A fast carriage trails a band of leads and tubes behind it, and this part holds the band's end. It fixes to the rear edge of the carriage's 18 mm thick table, which has two M5 threads 22 mm apart at mid-thickness. Take the point between them as datum. The band lies 23 mm above it and runs parallel to the edge, centred 54 mm behind it. A clamp bar 78 mm long and 16 mm wide lies across the band, with two M5 screws 33 mm either side of the band's centre. A 3 mm thick cover, 4 mm behind the edge, has an opening from 39 mm on one side to 89 mm on the other, up to 51 mm above the datum. The carriage accelerates at 13 m/s², and the band pulls with less than 20 N. Build 40 a year.

The band sits higher than the threads and well behind them, so the part is an L: a foot on the table's edge and an arm reaching back from its top. It is milled from one piece of 6061 and anodised, which leaves no joint to shake loose.

Foot and arm are 10 mm thick and 40 mm wide. That width fits the cover's opening with room beside it, and supports the leads on both sides of the 16 mm bar. Loads are small: 20 N at 54 mm on the 40 x 10 mm arm is about 1.6 MPa.

The arm reaches 93 mm, just to the end of the clamp bar. The bar's two M5 threads go right through it, 21 and 87 mm from the edge. Its underside lies 13 mm above the foot's screws, so their heads and a hex key fit below. The foot ends 7 mm under the screws, inside the table's thickness.

The model, in build123d:

```python
"""Band bracket. Screwed to the table's rear edge at y = 0. The datum between the table's two threads is at (0, 0, 115)."""

from build123d import *

UP = (0, 0, 1)
RIGHT = (1, 0, 0)
BACK = (0, 1, 0)
FRONT = (0, -1, 0)
CLEARANCE = {2.5: 2.9, 3: 3.4, 4: 4.5, 5: 5.5, 6: 6.6, 8: 9}  # ISO 273 medium
X_BAND_Y = 215
CLAMP_L = 78
CLAMP_SCREWS = (-33, 33)
BAND_Z = 138  # the band's underside, on top of the arm
TABLE_Z = 106
TABLE_T = 18
SHELL_PLAN = [(108, -170), (163, -102), (163, 20), (109, 168)]  # the right half, front to rear
SHELL_BOSS = 7
BAND_BRACKET_W = 40
BAND_BRACKET_T = 10
BAND_BRACKET_SCREWS = (-11, 11)


def facing(way, points):
    """Places at the points, with their +z along way."""
    across = RIGHT if way[0] == 0 else BACK
    return [Location(Plane(origin=p, x_dir=across, z_dir=way)) for p in points]


def at_height(z, points, way=UP):
    return facing(way, [(x, y, z) for x, y in points])


def block(x0, x1, y0, y1, z0, z1, mode=Mode.ADD):
    with Locations(((x0 + x1) / 2, (y0 + y1) / 2, (z0 + z1) / 2)):
        Box(abs(x1 - x0), abs(y1 - y0), abs(z1 - z0), mode=mode)


def cut(places, cutter):
    with Locations(*places):
        add(cutter, mode=Mode.SUBTRACT)


def turned(*outline):
    """A solid of revolution about z from its (radius, z) corners."""
    with BuildPart() as part:
        with BuildSketch(Plane.XZ):
            with BuildLine():
                Polyline(*outline, close=True)
            make_face()
        revolve(axis=Axis.Z)
    return part.part


def through(d, depth):
    return turned((0, 0), (d / 2, 0), (d / 2, -depth), (0, -depth))


TABLE_REAR = SHELL_PLAN[3][1] - SHELL_BOSS
TABLE_MID = TABLE_Z + TABLE_T / 2

reach = X_BAND_Y + CLAMP_L / 2 - TABLE_REAR
with BuildPart() as bracket:
    block(-BAND_BRACKET_W / 2, BAND_BRACKET_W / 2, 0, BAND_BRACKET_T, TABLE_Z + 2, BAND_Z)
    block(-BAND_BRACKET_W / 2, BAND_BRACKET_W / 2, 0, reach, BAND_Z - BAND_BRACKET_T, BAND_Z)
    cut(facing(FRONT, [(x, 0, TABLE_MID) for x in BAND_BRACKET_SCREWS]), through(CLEARANCE[5], BAND_BRACKET_T))
    cut(at_height(BAND_Z, [(0, X_BAND_Y - TABLE_REAR + y) for y in CLAMP_SCREWS]), through(5, BAND_BRACKET_T))

result = bracket.part
```
